Eight loose M8 nuts lie in slots on the inner face of a motor plate and would fall into the robot's forearm when the motors come off. They need to be shut in.

- Plate: 420 x 148 mm, corner radius 48, clamped flat against the forearm with this piece between them.
- Datum: top motor's axis, 97 mm below the plate's upper end. Motors at 0, 125 and 250 down, with pulleys 68, 62.5 and 62.5 mm across passing through; the lower two shift 3 mm either way.
- The nut slots come no nearer than 46.8 mm to the motor axes.
- M8 screws pass at (-60, ±54), (63, ±60), (187, ±60), (260, ±60), and 8 mm dowels at (0, ±61).
- M4 threads in the plate: 62.5 and 187.5 down.
- The joint has 1 mm to give. 1,000 a year.

The piece carries only the weight of the nuts, so a 1 mm sheet of 5052 aluminium, laser cut and left bare, is enough. It has the plate's own outline and is clamped all round by the joint.

Three 80 mm holes decide whether it works. They must pass the pulleys, which need 68 mm at the fixed motor and about 69 with the shift at the others. They must also leave the nut slots covered, which begin 46.8 mm from the lower two axes. A radius of 40 mm leaves over 5 mm of clearance inside and nearly 7 mm of cover outside.

Ten 9 mm holes clear the screws and dowels, so the sheet never competes with the dowels in locating the plate. Two M4 screws hold it on at the bench, before plate and motors go onto the forearm.

The model, in CadQuery:

```python
"""Nut keeper.

x points up the row of motors, from an origin 145 mm below the top motor's axis: what the brief puts d down lies at x = 145 - d.
z = 0 lies on the forearm, and z points to the motors. Motor 6 is the top one, and 5 and 4 follow below it.
"""

import cadquery as cq

ELBOW_UP = 145  # origin to the top motor's axis
MOTOR_PLATE = (420, 148, 48)
MOTOR_PLATE_Z = 32
KEEPER_T, KEEPER_HOLE = 1, 80  # a sheet on its inner face shuts the motors' nuts in their slots
MOTOR_PITCH = 125
MOTOR_Z = {6: ELBOW_UP, 5: ELBOW_UP - MOTOR_PITCH, 4: ELBOW_UP - 2 * MOTOR_PITCH}

CLEAR = {3: 3.4, 4: 4.5, 5: 5.5, 6: 6.6, 8: 9, 10: 11, 12: 13.5, 16: 17.5, 20: 22}

PLATE_BOLTS = [(z, way * y) for z, y in ((205, 54), (82, 60), (-42, 60), (-115, 60)) for way in (-1, 1)]
PLATE_DOWELS = [(ELBOW_UP, -61), (ELBOW_UP, 61)]  # they centre motor 6
KEEPER_SCREWS = [(MOTOR_Z[axis] + MOTOR_PITCH / 2, 0) for axis in (4, 5)]
KEEPER_HOLES = [(KEEPER_HOLE, [(z, 0) for z in MOTOR_Z.values()]), (CLEAR[8], PLATE_BOLTS + PLATE_DOWELS), (CLEAR[4], KEEPER_SCREWS)]

length, width, corner = MOTOR_PLATE
keeper = (
    cq.Workplane("XY")
    .box(length, width, KEEPER_T, centered=(True, True, False))
    .edges("|Z")
    .fillet(corner)
    .translate((MOTOR_PLATE_Z, 0, 0))
)
for d, spots in KEEPER_HOLES:
    keeper = keeper.cut(cq.Workplane("XY").pushPoints(spots).circle(d / 2).extrude(KEEPER_T))

result = keeper
```
